- Carries the rotor of a drone's direct-drive motor and centres the propeller on it.
- Datum: motor axis, z from the motor's mounting face.
- Two ball bearings, bore 8, lie at z 2.5 to 8.5 and 12.5 to 18.5. The shaft must slide in by hand.
- The aluminium bell has an 8 mm bore from z 18.5 to 29, with a 0.4 chamfer at the top. It must never slip or come off.
- The propeller's hub sits on the bell at z 29 and has a centring bore of 10, 3.5 deep. Its own screws take the torque into the bell.
- At the lower end an M4 screw and a washer clamp both inner rings, and a spacer between them, up against the bell.
- Thrust about 75 N, up or down; up to 4,700 rpm.
- Rain gets in. 480 a year.

Two fits on one 8 mm line decide this part. The bearings want a sliding fit, so the journal is 7.99 mm. The bell wants a press fit, so the upper length is 8.03 mm, 0.03 mm tight over the 9.1 mm between the taper and the bell's chamfer. A 1 mm taper joins them and leads the press.

Hundredths like these call for grinding after turning. 420 stainless hardens for wear and stands the rain.

Thrust must not hang on the press fit. A head 9.96 mm across and 3 mm high rests on the bell's top face, so a bell that pulls upward lifts the head, and the end screw passes the load to the lower bearing. Over the ring outside the chamfer, 75 N is only about 4 MPa. The same head centres the propeller's hub, with 0.5 mm left above it.

The lower end stops at z 2.8, 0.3 mm inside the bearing, so the washer clamps the rings and not the shaft. The M4 thread there is 10 mm deep.

CAD program (FreeCAD, mm):

```python
"""Motor shaft."""

import FreeCAD as App
import Part
from FreeCAD import Vector

PITCH = {3: 0.5, 4: 0.7, 5: 0.8}
TAP_DEPTH = {3: 8, 4: 10, 5: 10}
TAP_RUN_OUT = 1.5
LEAD_IN = 0.4
MOTOR_H = 29
TOWER_H = 18.5
BEARING_BORE = 8
SHAFT_END = 2.8
PILOT_D = 10
PILOT_H = 3


def drill(shape, point, normal, d, depth):
    """The point is the hole's mouth; the normal points out of the metal."""
    return shape.cut(Part.makeCylinder(d / 2, depth, point, -normal))


def tap(shape, point, normal, d):
    """Blind tapped hole."""
    shape = drill(shape, point, normal, d, TAP_DEPTH[d])
    return drill(shape, point, normal, d - PITCH[d], TAP_DEPTH[d] + TAP_RUN_OUT)


def turned(profile):
    """Revolves a half section of (radius, z) about Z."""
    points = [Vector(r, 0, z) for r, z in profile]
    face = Part.Face(Part.makePolygon(points + points[:1]))
    return face.revolve(Vector(0, 0, 0), Vector(0, 0, 1), 360)


def motor_shaft_profile():
    """It slides into the bearings, whose inner rings its end screw clamps, and is 0.03 tight in the bell; the head is the propeller's pilot."""
    journal, seat, pilot, top = BEARING_BORE / 2 - 0.005, BEARING_BORE / 2 + 0.015, PILOT_D / 2 - 0.02, MOTOR_H + PILOT_H
    return [(journal - LEAD_IN, SHAFT_END), (journal, SHAFT_END + LEAD_IN), (journal, TOWER_H), (seat, TOWER_H + 1), (seat, MOTOR_H),
            (pilot, MOTOR_H), (pilot, top - LEAD_IN), (pilot - LEAD_IN, top)]


shaft = turned([(0, SHAFT_END), *motor_shaft_profile(), (0, MOTOR_H + PILOT_H)])
shaft = tap(shaft, Vector(0, 0, SHAFT_END), Vector(0, 0, -1), 4)

result = shaft
Part.show(result)
```
